- Two of these join a bow handle to a pool robot's debris basket; the handle swings 90° about them. 40,000 a year.
- Measured along the pin's axis from the handle's inner face (0), outward positive, in mm:
  - The basket's boss ends at -0.3. Its hole is 6.2 at the mouth and 6.0 at the inside of the wall, at -8.9.
  - The handle has a 7.3 hole from 0 to 3, then a 10.4 counterbore out to its outer face at 8.
- Nothing may stand out of the handle's face.
- Load: basket full of water and debris, about 40 N, so 20 N a pin, across the axis.
- Always wet, chlorinated. Fitted from outside by hand, without tools.

Fitting by hand from outside, without tools, asks for a snap pin. Acetal is springy and slides well on a plastic handle when wet. Chlorine slowly attacks it, though: how many seasons the barb lasts in pool water is still to be tested.

- The shank is 6 across and ends in a barb of 6.8, whose shoulder lies at -9.1, just 0.2 behind the basket's wall.
- A slot 1.6 wide runs 14 mm up from the tip. Each half bends in by 0.4 to pass the 6.0 hole: 1.5 x 2.2 x 0.4 / 9² = 1.6% strain.
- A journal of 7.0 carries the handle with 0.3 of play. Its step stops against the boss, so pushing the pin home cannot clamp the handle.
- The head, 9.6 across, ends 2 mm below the handle's face.
- In the slotted shank 20 N makes about 1 MPa of shear. Bending counts for more: the load acts 1.8 mm outside the boss, and even if one half took all of it, 20 x 1.8 = 36 Nmm on 2.5 mm³ would make about 15 MPa. Acetal yields at about 60.
- It is injection moulded lying down, with the parting across the slot, so both halves of the mould form the slot without a slide.

The part in build123d (millimetres):

```python
"""Handle pin. Split, with a barb that springs out inside the basket's wall."""

import math
from build123d import *

BOW_HOLE_D = 7.3
CUT = Mode.SUBTRACT
SIDES = (1, -1)


def tan(degrees):
    return math.tan(math.radians(degrees))


def spot(axis, h, u, v):
    """The point at h along an axis; u and v are the other two coordinates, in the order x, y, z."""
    return Vector({"x": (h, u, v), "y": (u, h, v), "z": (u, v, h)}[axis])


def rect(u0, u1, v0, v1, r=0):
    return [(u0, v0, r), (u1, v0, r), (u1, v1, r), (u0, v1, r)]


def outline(axis, h, corners, grow=0):
    """A sketch at h along an axis: corners (u, v) or (u, v, radius), offset outward by grow."""
    flat = [Vector(c[0], c[1]) for c in corners]
    hand = math.copysign(1, sum(a.cross(b).Z for a, b in zip(flat, flat[1:] + flat[:1])))
    place, bends = lambda p: spot(axis, h, p.X, p.Y), []
    for k, corner in enumerate(corners):
        into, out = (flat[k] - flat[k - 1]).normalized(), (flat[(k + 1) % len(flat)] - flat[k]).normalized()
        turn = math.atan2(into.cross(out).Z, into.dot(out))
        p = flat[k] + Vector(into.Y + out.Y, -into.X - out.X) * (hand * grow / (1 + into.dot(out)))
        r = max(corner[2] + grow * hand * math.copysign(1, turn), 0.3) if corner[2:] and corner[2] else 0
        leg = r * math.tan(abs(turn) / 2)
        bends.append([p - into * leg, p + (out - into).normalized() * (r / math.cos(turn / 2) - r), p + out * leg] if r else [p])
    edges = []
    for bend, after in zip(bends, bends[1:] + bends[:1]):
        edges += [Edge.make_three_point_arc(*map(place, bend))] if bend[1:] else []
        edges += [Edge.make_line(place(bend[-1]), place(after[0]))] if (after[0] - bend[-1]).length > 1e-5 else []
    return Face(Wire(edges))


def stack(axis, corners, levels):
    """A ruled loft of one outline through levels (h, grow)."""
    return Solid.make_loft([outline(axis, h, corners, grow).outer_wire() for h, grow in levels], ruled=True)


def prism(axis, corners, a, b, draft=0, grow=0):
    """An outline extruded from a to b, narrowing by draft degrees."""
    if draft:
        return stack(axis, corners, [(a, grow), (b, grow - abs(b - a) * tan(draft))])
    return Solid.extrude(outline(axis, a, corners, grow), spot(axis, b - a, 0, 0))


def turned(axis, at, profile):
    """A revolve about an axis through at, of the closed profile (h, diameter[, corner radius])."""
    section = outline("y", 0, [(p[1] / 2, p[0], *p[2:]) for p in profile])
    way = {"x": Plane.YZ, "y": Plane((0, 0, 0), (0, 0, 1), (0, 1, 0)), "z": Plane.XY}[axis]
    return Solid.revolve(Pos(spot(axis, 0, *at)) * way.location * section, 360, Axis(spot(axis, 0, *at), spot(axis, 1, 0, 0)))


with BuildPart() as peg:
    add(turned("x", (0, 0), [(-12.1, 0), (-12, 5), (-9.7, 6.8), (-9.15, 6.8), (-9.1, 5.85), (-0.3, 6), (-0.28, BOW_HOLE_D - 0.3), (3.3, BOW_HOLE_D - 0.3), (3.35, 9.6), (5.6, 9.5, 0.8), (6, 0)]))
    add([prism("y", rect(-13, 2, -0.8, 0.8), 0, s * 4, -1) for s in SIDES], mode=CUT)

result = peg.part
```
